Two plain hinges of a walking brace, at the inner side of the knee and of the ankle, are each closed by one removable fastener. It holds the hinge together sideways; a sleeve carries the cross load.

- Knee: the sleeve has an M5 thread right through, 9 mm long. Its end is level with the floor of a round recess 18.2 mm across and 1 mm deep, and the fastener must bear on that floor too.
- Ankle: the sleeve has an M5 thread right through, 10.3 mm long. The fastener must cover a bush 10 mm across.
- Nothing may come out at the thread's far end, which faces the skin.
- The outside faces the other leg, so it must not catch on trousers. It may stand up to 5 mm above the recess floor.
- Allow 300 N of pull.
- Opened with a common hand tool, in sweat.
- 100 a year are needed.

One screw can serve both hinges if it suits the shorter thread. I make the M5 stem 8 mm long, so it ends inside the 9 mm sleeve. The last 2 mm under the head are relieved to 3.9 mm, which lets the head pull down flat. At 300 N that neck carries 300 / 11.9 = 25 MPa.

At the ankle the bush rubs under the head at every step and could unscrew it. So the thread gets medium thread locker, kept off the bush, which still lets a screwdriver open it. Clean the thread and put on fresh locker each time it has been opened.

The head is 18 mm across. It drops into the knee's recess with 0.2 mm to spare and covers the ankle's bush. A standard M5 button head, 9.5 mm across, would not cover that bush. It is domed, from a 1.2 mm rim to 3.5 mm at the middle, so cloth slides over it. A slot 1.5 mm wide and 1.8 mm deep takes a flat screwdriver.

Everything but the slot is round, so it is turned and threaded from bar. Stainless 303 cuts freely. In sweat it can pit sooner than 304, so wipe it dry and replace it if it pits.

CAD program (build123d, mm):

```python
"""Pivot screw."""

from build123d import *

FLANGE_D = 18
PIVOT_THREAD, PIVOT_THREAD_L, RELIEF_D, RELIEF_W = 5, 8, 3.9, 2
SLOT_W, SLOT_DEEP, SCREW_RIM, SCREW_CROWN = 1.5, 1.8, 1.2, 3.5
UP = (Align.CENTER, Align.CENTER, Align.MIN)


def screw_stem():
    r = PIVOT_THREAD / 2
    return [(0, -PIVOT_THREAD_L), (r - 0.5, -PIVOT_THREAD_L), (r, 0.5 - PIVOT_THREAD_L), (r, -RELIEF_W), (RELIEF_D / 2, -RELIEF_W), (RELIEF_D / 2, 0)]


def pivot_screw_section():
    with BuildSketch(Plane.XZ) as half:
        with BuildLine():
            Polyline((0, SCREW_CROWN), *screw_stem(), (FLANGE_D / 2, 0), (FLANGE_D / 2, SCREW_RIM))
            TangentArc((0, SCREW_CROWN), (FLANGE_D / 2, SCREW_RIM), tangent=(1, 0))
        make_face()
    return half.sketch


with BuildPart() as screw:
    revolve(pivot_screw_section(), Axis.Z)
    with Locations((0, 0, SCREW_CROWN - SLOT_DEEP)):
        Box(FLANGE_D, SLOT_W, 2, align=UP, mode=Mode.SUBTRACT)

result = screw.part
```
